- The rear bearing of a motor must slide lengthwise as the shaft warms; this part is what it slides in.
- Datum: the floor of the aluminium bracket's bore.
- Bracket: bore 52 H7, 18.2 mm deep, with a 26 mm hole through its floor.
- Bearing: 47 outside, 14 wide, inner ring's shoulder 28.6.
- Behind the bearing stands a wave washer, 46.6 outside, 39.2 inside, 2.2 high under 90 N.
- The bore closes by up to 0.04 when this part is pressed in.
- Load: 383 N across; the bearing travels less than 0.1 mm.
- Needed: 20,000 a year.

Small repeated slides under load would wear an aluminium bore, so the seat is a cup turned from S355 steel tube.

The fit decides the bore. Pressing in may close it by 0.04 mm, so it is turned to 47.04 mm H6: even after the full loss the bearing isn't gripped and the washer can still push it. The outside, 52.08 mm, keeps the cup tight in warm aluminium.

The cup has a 1.5 mm floor as a steel seat for the washer. Its 38 mm hole is smaller than the washer's 39.2 mm bore, so the washer rests on its full width, and larger than the bearing's inner shoulder, so nothing that turns can rub.

Floor, washer and bearing add up to 17.7 mm. The cup is 18.2 mm long, which leaves 0.5 mm for the mouth's chamfer.

CAD program (OpenSCAD, mm):

```openscad
// Rear bearing liner.

$fn = 180;

REAR_BEARING = [20, 47, 14, 28.6];  // 6204
REAR_BEARING_X = 94.5;
REAR_LINER_D = 52;
LINER_TIGHT = 0.08;
REAR_LINER_SHRINK = 0.04;
REAR_LINER_X = 94;
REAR_LINER_FLOOR = 1.5;
REAR_LINER_HOLE = 38;
WAVE_H = 2.2;
WAVE_X = REAR_BEARING_X + REAR_BEARING[2];
REAR_FLOOR_X = WAVE_X + WAVE_H + REAR_LINER_FLOOR;

REAR_LINER_L = REAR_FLOOR_X - REAR_LINER_X;

// From the end that is pressed in first to the mouth, as [radius, z].
function liner_outside(d, length) =
    let (r = (d + LINER_TIGHT) / 2)
    [[r - 0.6, 0], [r, 1], [r, length - 0.3], [r - 0.3, length]];

REAR_LINER_R = (REAR_BEARING[1] + REAR_LINER_SHRINK) / 2;
REAR_LINER_BORE = [
    [REAR_LINER_R + 0.5, REAR_LINER_L],
    [REAR_LINER_R, REAR_LINER_L - 0.5],
    [REAR_LINER_R, REAR_LINER_FLOOR],
    [REAR_LINER_HOLE / 2, REAR_LINER_FLOOR],
    [REAR_LINER_HOLE / 2, 0]
];

module liner() {
    rotate_extrude()
        polygon(concat(liner_outside(REAR_LINER_D, REAR_LINER_L), REAR_LINER_BORE));
}

liner();
```
